Front wall of a vehicle's conveyor deck. Sizes are from the centreline and the floor, with the deck down.
- Three box beams end on its back, 200 wide and 531 to 631 high, at 0 and ±520. Together they bring 15 kN.
- It stands on two tubes, 792 to 872 out, tops at 440. A bar between them has M10 threads at ±300 and ±700, 400 high.
- Rail posts in front: M10 screws at 0 and ±600, 550 and 615 high.
- Sensor box in front: M5 screws at 185 and 315 to the right, 560 high.
- Tapped brackets behind: M10 at ±830, 485 and 595 high.
- Side sheets lie on its ends at ±872, with M5 screws at 485, 595 and 645. Their top flanges reach in to 820, undersides at 667.
- Racks pass over at 680.
- 20 a year.

Nearly everything at this end of the deck is screwed or welded to one wall, so I make it a single flat plate, laser-cut from 10 mm S355 and then drilled and tapped. The load doesn't set the thickness: 15 kN from three beams bends the wall with 3.6 kN m, about 27 MPa at the middle. The threads do. Ten millimetres gives the rail posts' M10 screws a full diameter of thread, and leaves 2.5 mm each side of the M5 holes tapped into the edges for the side sheets.

The outline follows the neighbours. A foot drops to 375 between the two tubes, 6 mm clear of each, and takes the four M10 screws. The ends rest on the tubes, so those screws locate the wall and don't carry it. Shoulders at 660 pass 7 mm under the sheets' flanges. Between the flanges the wall rises to 667, which leaves 13 mm below the racks.

The part in CadQuery (millimetres):

```python
"""Front deck wall. It lies on its back: x runs from the centreline, y is the height from the floor, and its front looks up along z."""

import cadquery as cq

CLEAR = {3: 3.4, 4: 4.5, 5: 5.5, 6: 6.6, 8: 9, 10: 11, 12: 13.5, 14: 15.5, 16: 17.5, 20: 22}  # ISO 273 medium
BEAM_H = 250
BEAM_LOW = 105
BEAM_TOP = BEAM_LOW + BEAM_H
PLATE_T = 10
TIER_W = 80
TIER_LOW = BEAM_TOP + 5
TIER_X = 872
TIER_TOP, TIER_Z = TIER_LOW + TIER_W, TIER_LOW + TIER_W / 2
WALL_TOP = 667
WALL_SHOULDER = 660
TIER_SCREW_X = -700, -300, 300, 700
FASCIA_LIP = 55
FASCIA_Z = (485, 595)
FASCIA_END_Z = *FASCIA_Z, 645  # screws into the front wall's edge
CORNER_BOLT_X = 830
RAIL_POST_X = (-600, 0, 600)
RAIL_SCREW_Z = (550, 615)
DECK_BOX_AT, DECK_BOX_SCREWS = (250, 560), [(-65, 0), (65, 0)]
SIDES = 1, -1


def about(centre, pattern):
    x, y = centre
    return [(x + u, y + v) for u, v in pattern]


def pierce(wall, points, d):
    """Round holes through the plate."""
    holes = cq.Workplane("XY").pushPoints(points).circle(d / 2).extrude(PLATE_T)
    return wall.cut(holes)


def wall_edge_holes(wall):
    """Tapped holes in the edges of a deck wall: for the fascias."""
    for s in SIDES:
        holes = (
            cq.Workplane("YZ", origin=(s * TIER_X, 0, PLATE_T / 2))
            .pushPoints([(z, 0) for z in FASCIA_END_Z])
            .circle(5 / 2)
            .extrude(-s * 16)
        )
        wall = wall.cut(holes)
    return wall


def wall_outline(*foot):
    """A deck wall from the corners of its foot; its shoulders lie under the fascias' flanges."""
    neck = TIER_X - FASCIA_LIP
    half = [*foot, (TIER_X, TIER_TOP), (TIER_X, WALL_SHOULDER), (neck, WALL_SHOULDER), (neck, WALL_TOP)]
    return cq.Workplane("XY").polyline([*half, *[(-x, z) for x, z in half[::-1]]]).close()


def make_deck_end():
    tab = TIER_X - TIER_W - 6
    wall = wall_outline((tab, TIER_LOW + 15), (tab, TIER_TOP)).extrude(PLATE_T)
    wall = pierce(wall, [(x, TIER_Z) for x in TIER_SCREW_X], CLEAR[10])
    wall = pierce(wall, [(x, z) for x in RAIL_POST_X for z in RAIL_SCREW_Z], 10)
    wall = pierce(wall, [(s * CORNER_BOLT_X, z) for s in SIDES for z in FASCIA_Z], CLEAR[10])
    wall = pierce(wall, about(DECK_BOX_AT, DECK_BOX_SCREWS), 5)
    return wall_edge_holes(wall)


result = make_deck_end()
```
